At the tail of a motor shaft, one piece must clamp the rear bearing's inner ring and carry the magnet that an angle sensor reads. Distances run rearward from the bearing's rear face.

- Shaft: a 7.004 mm journal to 2 mm, a thread relief to 3.5 mm, then M6 x 0.75 to the end at 10 mm.
- Bearing: the inner ring is 10.8 mm across; nothing may touch the seal and outer ring round it.
- Bearing retainer: a fixed plate with a 16.4 mm hole.
- Magnet: disc, 8 x 2 mm, magnetised across; its outer face at 12.5 mm, concentric with the shaft.
- Sensor board: its face at 15.3 mm.
- Motion: up to 6,000 rpm, with hard reversals, at 85 °C.
- Quantity: 30,000 a year.

The magnet's field must reach the sensor and not close through its holder, so the hub is brass. It starts as 10 mm hexagon bar, which gives the spanner its flats, and is turned from both ends and tapped.

The hexagon is 11.5 mm over its corners and would reach out over the bearing's seal. The first 3 mm are therefore turned to a 9.8 mm nose, which bears on the inner ring only.

A thread alone centres poorly. A 7.03 mm pilot bore, 2.7 mm deep, runs on the ground journal with a nominal 0.026 mm of play and keeps the magnet true. The thread behind it engages the shaft over about 6 mm and takes thread lock, because the motor reverses.

The magnet is bonded in an 8.05 mm seat, 2 mm deep, flush with the end at 12.5 mm. The magnet stays 0.5 mm off the shaft's end, so the nose always clamps first.

The part in CadQuery (millimetres):

```python
"""Encoder hub. A nut that clamps the rear bearing's inner ring and carries the sensor magnet.

z = 0 is the bearing's rear face, and rearward is -z.
"""

import math
import cadquery as cq

LEAD_IN = 0.3
REAR_BEARING = (7, 19, 6)  # 607: bore, outside, width
TAIL_THREAD = 6
HUB_AF, HUB_L, HUB_NOSE_D, HUB_NOSE_L, HUB_PILOT_D, HUB_PILOT_L = 10, 12.5, 9.8, 3, REAR_BEARING[0] + 0.03, 2.7
SENSOR_MAGNET_T = 2
MAGNET_SEAT_D = 8.05


def half_section(*points):
    """A closed (radius, z) outline, to be revolved about z."""
    return cq.Workplane("XZ").polyline(points).close()


corner, pilot, thread, seat = HUB_AF / math.sqrt(3), HUB_PILOT_D / 2, TAIL_THREAD / 2, MAGNET_SEAT_D / 2
floor = SENSOR_MAGNET_T - HUB_L

nose = half_section(
    (HUB_NOSE_D / 2, 0),
    (HUB_NOSE_D / 2, -HUB_NOSE_L),
    (HUB_NOSE_D / 2 + 1, -HUB_NOSE_L - 1),
    (HUB_AF, -HUB_NOSE_L - 1),
    (HUB_AF, 0),
).revolve(360, (0, 0, 0), (0, 1, 0))

bore = half_section(
    (0, 0),
    (pilot + LEAD_IN, 0),
    (pilot, -LEAD_IN),
    (pilot, -HUB_PILOT_L),
    (thread, -HUB_PILOT_L),
    (thread, floor),
    (seat, floor),
    (seat, LEAD_IN - HUB_L),
    (seat + LEAD_IN, -HUB_L),
    (0, -HUB_L),
).revolve(360, (0, 0, 0), (0, 1, 0))

result = cq.Workplane("XY").polygon(6, 2 * corner).extrude(-HUB_L).cut(nose).cut(bore)
```
